- Side cover of a robot's floor cabinet, with the cooling fan on it. 1,000 a year.
- Datum: the lower front screw; y to the rear, z up.
- M5 threads in the frame: (0, 0), (714, 0), (0, 773), (714, 773).
- The neighbouring covers end 13 mm outside the screw lines at front and rear. The base plate lies at z −20, the cabinet's top face at z 803.
- Fan: 120 mm square, 160 g, centred at (636, 113) on the inside; air opening Ø116, M4 screws on a 105 mm square. A finger guard goes outside on the same screws.
- An M4 earth stud must be welded to the inner face.
- It comes off whenever the floor anchors behind it are tightened, and gets knocked by pallets.

A cover that is taken off for service should be one flat piece with few screws. This one is 2 mm DC01 sheet, laser cut, with no bends. Steel stands knocks, and the earth stud can be welded straight on before powder coating.

It measures 736 × 823 mm. That fills the height from base plate to top face and leaves a 2 mm seam to the covers at front and rear. Four Ø6 holes for M5 screws allow for the tolerance of a welded frame 773 mm high. The panel weighs about 9 kg, so one person can set it aside.

The fan's opening is Ø114, 1 mm inside the fan's own all round, so the sheet hides the fan's edge and hardly narrows the air's way. Four Ø4.5 holes on the 105 mm square take the screws that hold fan and guard together.

The model, in CadQuery:

```python
"""Right panel."""

import cadquery as cq

CLEAR = {2: 2.4, 2.5: 2.9, 3: 3.4, 4: 4.5, 5: 5.5, 6: 6.6, 8: 9, 10: 11}
HEIGHT = 835
SHEET = 2
BASE = 12
COLUMN_Y = (-118, 118, 620)
COVER_SCREW, COVER_SCREW_Z = 12, (32, 420, 805)
SEAM = 1  # each side of a joint between covers
FAN_AT, FAN_OPENING, FAN_HOLES = (530, 145), 114, 105

SIDE_SCREWS = [(y, z) for y in (COLUMN_Y[0] + COVER_SCREW, COLUMN_Y[2] - COVER_SCREW) for z in COVER_SCREW_Z[::2]]


def side_panel(thickness):
    """x runs to the rear and y up; the brief's datum, the lower front screw, lies at (-106, 32), and the right panel's inner face at z = 0. The fan blows out on the right; air comes in through slots on the left."""
    return (
        cq.Workplane("XY")
        .box(COLUMN_Y[2] - COLUMN_Y[0] - 2 * SEAM, HEIGHT - BASE, thickness, centered=False)
        .translate((COLUMN_Y[0] + SEAM, BASE, 0))
        .edges("|Z")
        .fillet(1.5)
        .copyWorkplane(cq.Workplane("XY"))
        .pushPoints(SIDE_SCREWS)
        .circle(3)
        .cutBlind(thickness)
        .copyWorkplane(cq.Workplane("XY", origin=(*FAN_AT, 0)))
        .circle(FAN_OPENING / 2)
        .cutBlind(thickness)
        .rarray(FAN_HOLES, FAN_HOLES, 2, 2)
        .circle(CLEAR[4] / 2)
        .cutBlind(thickness)
    )


result = side_panel(SHEET)
```
